Inside a vacuum isolation valve, an O-ring on the moving poppet closes against a flat seat. The ring tends to stick to the seat and must not be pulled out when the valve opens. Design what holds it in.

Datum: valve axis and the floor of the poppet's recess.
- Recess: 50 mm across, 2.3 mm deep. When the valve is shut, its rim rests on the seat.
- O-ring: FKM, 42 mm inside, 3 mm cord. It must stand free to be squeezed by 0.7 mm.
- The seat surrounds a 40 mm bore, into which the part may reach.
- Fixing thread: M5 on the axis, 9.5 mm deep, for a vented M5 x 16 cap screw.
- The part sees vacuum and traces of oxygen plasma, without lubricant.
- 60 a year.

The O-ring has to be held from its inside edge without covering the face that seals. A disc with a conical rim can do that. One that widens only from 41 mm at the recess floor to 43 mm at its outer face doesn't trap the ring: between edge and recess wall (50 - 43) / 2 = 3.5 mm stay open, more than the 3 mm cord. Only the ring's slight stretch then holds it, and a ring that sticks to the seat can be pulled out.

So the rim widens from 38.8 to 45.2 mm, or 44.7 mm with its outer edge rounded to 0.1 mm, and leaves a mouth of 2.6 mm, narrower than the cord even if the disc sits 0.25 mm off centre on its screw. The edge has an angle of only 33° and presses about 0.3 mm into the cord; left sharp, it would cut the ring. The groove's section of 8.9 mm² still has room for the cord's 7.1 mm², and the ring is stretched from 42 to at most 44 mm inside, just under 5%. The stretch thins the cord by about 0.06 mm, so its squeeze falls from 0.7 to some 0.64 mm, still over 20%.

The disc is 2.1 mm thick in a 2.3 mm recess. The missing 0.2 mm matters, because the disc is wider than the bore and would otherwise touch the seat before the poppet does.

A hub 24 mm across brings the middle to 8 mm. The M5 x 16 screw then enters its thread by 8 mm, short of the bottom, and the lathe has something to grip: hub and 5.5 mm hole are turned first from bar, then the part is held on the hub for face and rim. 6061-T6 is light, cuts cleanly and suits the vacuum after degreasing.

The part in OpenSCAD (millimetres):

```openscad
// Seal retainer.

$fn = 96;

clear_5 = 5.5;
seat_ring = 42;
retainer_t = 2.1;
retainer_lip = 1.6;
retainer_edge = 0.1;  // rounds the rim, which presses into the O-ring
retainer_hub = 24;
retainer_h = 8;

eps = 0.01;
ring = seat_ring / 2;
edge_in = retainer_edge / tan(atan(retainer_t / (2 * retainer_lip)) / 2);  // from the sharp corner to the rounding's centre

difference() {
    union() {
        rotate_extrude()
            hull() {
                polygon([[0, 0], [ring - retainer_lip, 0], [0, retainer_t]]);
                translate([ring + retainer_lip - edge_in, retainer_t - retainer_edge])
                    circle(r = retainer_edge, $fn = 24);
            }
        cylinder(h = retainer_h, d = retainer_hub);
    }
    translate([0, 0, -eps])
        cylinder(h = retainer_h + 2 * eps, d = clear_5);
}
```
